A lance under our drone folds up to the rear for landing, and something has to stop it at level. All sizes are from the hinge's axis.

The hinge sits between two aluminium cheeks, 7 mm thick and 35 mm apart, which reach 36 mm to the rear. They could do with a tie there. A deck closes the space 21 mm above the axis. When the lance is level, its knuckle shows a flat upper face 14 mm above the axis and 25.6 mm wide, running from 14 to 43 mm behind it. A screw comes down into each cheek 21 mm behind the axis. You may have the cheeks drilled where you like.

The drive pushes with 3 N m at most, at every landing. 20 a year.

Between the knuckle's face and the deck there are 7 mm. A round 6 mm bar fits, touches the face along a line and leaves 1 mm under the deck.

It goes 30 mm behind the axis: far enough out to keep the force low, and clear of the cheeks' screws at 21 mm. There, 3 N m becomes 100 N. Taken as a loose bar loaded in the middle, that is 100 × 35 / 4 = 875 N mm, or 41 MPa in a solid 6 mm section. 6061 yields near 276 MPa, so steel isn't needed.

The bar is turned to 35 mm, so its end faces also set the gap between the cheeks. Each end has an M3 thread 8 mm deep for one screw through its cheek, and a 0.3 mm chamfer.

The model, in FreeCAD:

```python
"""Stop bar. Drawn upright on its own axis, with one end on z = 0; in place it lies across the cheeks, 30 mm behind the hinge's axis and 17 mm above it."""

import FreeCAD as App
import Part
from FreeCAD import Vector

PITCH = {2: 0.4, 3: 0.5, 4: 0.7, 5: 0.8, 6: 1, 10: 1, 12: 1}
DRIVE_CHEEK_X = 14
IDLER_CHEEK_X = -21
STOP_D, STOP_THREAD = 6, 8


def tapped(size, depth, drilled=None):
    """The room of a tapped hole that goes down from the origin."""
    core = (size - PITCH[size]) / 2
    drilled = drilled or depth + 3 * PITCH[size]
    tip = 0.6 * core
    thread_room = Part.makeCylinder(size / 2, depth, Vector(0, 0, -depth))
    core_room = Part.makeCylinder(core, drilled - depth, Vector(0, 0, -drilled))
    tip_room = Part.makeCone(0, core, tip, Vector(0, 0, -drilled - tip))
    return thread_room.multiFuse([core_room, tip_room])


d = STOP_D
length = DRIVE_CHEEK_X - IDLER_CHEEK_X
size = 3
thread = STOP_THREAD

bar = Part.makeCylinder(d / 2, length)
bar = bar.makeChamfer(0.3, [e for e in bar.Edges if isinstance(e.Curve, Part.Circle)])

room = tapped(size, thread)
bar = bar.cut(room.translated(Vector(0, 0, length)))
bar = bar.cut(room.rotated(Vector(0, 0, 0), Vector(1, 0, 0), 180))

result = bar
Part.show(result)
```
